Two forks hang from this rail and slide along it, on a frame whose side plates stand 1,144 mm apart. Measured down from its top edge and back from its front face, each fork's hook is 100 mm wide, has a 17.5 mm slot and a finger that reaches 12 mm down behind a lip to ISO 2328 class 2 (16 mm thick, 20 degree flank), and pulls forward with 14.9 kN while bearing down with 7.7 kN, centred anywhere from 65 to 415 mm either side of the middle. A rib on edge supports the rail from 80 mm down, and two knees, centred 305 mm either side of the middle, hold its back; the rails are greased daily, and 1,000 a year are needed.

The worst case is both forks close to the middle, pulling forward between the knees. I use S355 bar, 80 x 35 mm, sawn to 1,144 mm and painted after welding.

The lip is milled along the whole length, so the section is constant and the hooks can slide anywhere. It is 16 mm thick at the edge, and its flank slopes at 20 degrees. The rebate behind it is 17 mm deep, which leaves 5 mm under the 12 mm finger. Its root has a 6.35 mm radius, from the cutter.

Counting only the knees as supports, the bending is 14.9 kN x 240 mm = 3.6 kN·m. The section modulus, with the rebate cut, is about 13,600 mm³, so the stress is some 263 MPa against a yield of 345 at this thickness. The rib beneath takes part of that.

The part in CadQuery (millimetres):

```python
"""Upper rail."""

from math import radians, tan
import cadquery as cq

HALF = 572  # inside of the side plates
RAIL_LIP = 16
FLANK = 20
RAIL_T = 35
UPPER_RAIL_H = 80
REBATE = 17
REBATE_R = 6.35

height = UPPER_RAIL_H

root = (RAIL_LIP + REBATE * tan(radians(FLANK)), -REBATE)

rail = (
    cq.Workplane("YZ")
    .polyline([(0, 0), (0, -height), (RAIL_T, -height), (RAIL_T, -REBATE), root, (RAIL_LIP, 0)])
    .close()
    .extrude(HALF, both=True)
    .edges(cq.selectors.NearestToPointSelector((0, *root)))
    .fillet(REBATE_R)
)

result = rail
```
